An air cylinder shares its aluminium barrel with a bellows. This partition closes the cylinder toward the bellows, lets the piston rod through and stops the piston. Heights count from the shoulder in the barrel on which it rests.

- Barrel: 61 mm bore from the shoulder up to height 9, where a 20° slope opens it to 63 mm for the piston; 58 mm below the shoulder. The part goes in from above and must stay put.
- Rod: 12 mm, slides 31 mm. At the top of its stroke two spanner flats on it reach height 3.5, and no seal may run on them. A bush elsewhere guides it, so no second guide is wanted here.
- Piston: its 24 mm nose must stop at height 9, with up to 2,180 N (7 bar on 63 mm).
- Below: a moving stem head comes within 1 mm of the shoulder's plane. This side is vented to atmosphere.
- Above: air at up to 7 bar, to be sealed at barrel and rod.
- Life: 40,000 cycles between services; bakes at 200 °C.
- We need 1,000 a year.

The stop height and the shoulder make this a disc 9 mm thick, flat on both faces, so the stem head keeps its 1 mm. It is turned from 6061, which expands with the aluminium barrel, so the press fit survives baking. The disc is 61.09 mm across for the 61 mm bore, and a 0.5 mm chamfer starts it.

Air and piston both push it onto the shoulder. Inside the chamfer, the bearing ring runs from 58 to 60.1 mm: 2,180 N / 194 mm² is about 11 MPa, little for aluminium.

Two grooves, each 2.7 mm wide, hold O-rings of 2 mm cord. One is in the rim, with a 57.8 mm root; the other is in the bore, 15.2 mm across, and starts at height 4.5, which is 1 mm above the reach of the rod's flats. Both are 1.6 mm deep to the mating surface, which squeezes the cord 20%.

The hole is 12.4 mm, so 0.2 mm stays free round the rod and only rubber touches it. A close hole would fight the bush over the rod's line.

The part in CadQuery (millimetres):

```python
"""Cylinder floor."""

import cadquery as cq

EDGE = 0.5
FLOOR_D = 61
FLOOR_TIGHT = 0.09
FLOOR_L = 9
FLOOR_BORE = 12.4
FLOOR_GROOVE, ROD_GROOVE = (57.8, 2, 4.7), (15.2, 4.5, 7.2)  # root diameter, from, to


def groove(root, z0, z1, d):
    """A ring between the root diameter and d."""
    return cq.Workplane("XY", origin=(0, 0, z0)).circle(d / 2).circle(root / 2).extrude(z1 - z0)


def disc(d, z0, z1):
    return cq.Workplane("XY", origin=(0, 0, z0)).circle(d / 2).extrude(z1 - z0)


result = (
    disc(FLOOR_D + FLOOR_TIGHT, 0, FLOOR_L)
    .faces("<Z").edges().chamfer(EDGE)
    .cut(groove(*FLOOR_GROOVE, d=2 * FLOOR_D))
    .cut(disc(FLOOR_BORE, 0, FLOOR_L))
    .cut(disc(*ROD_GROOVE))
)
```
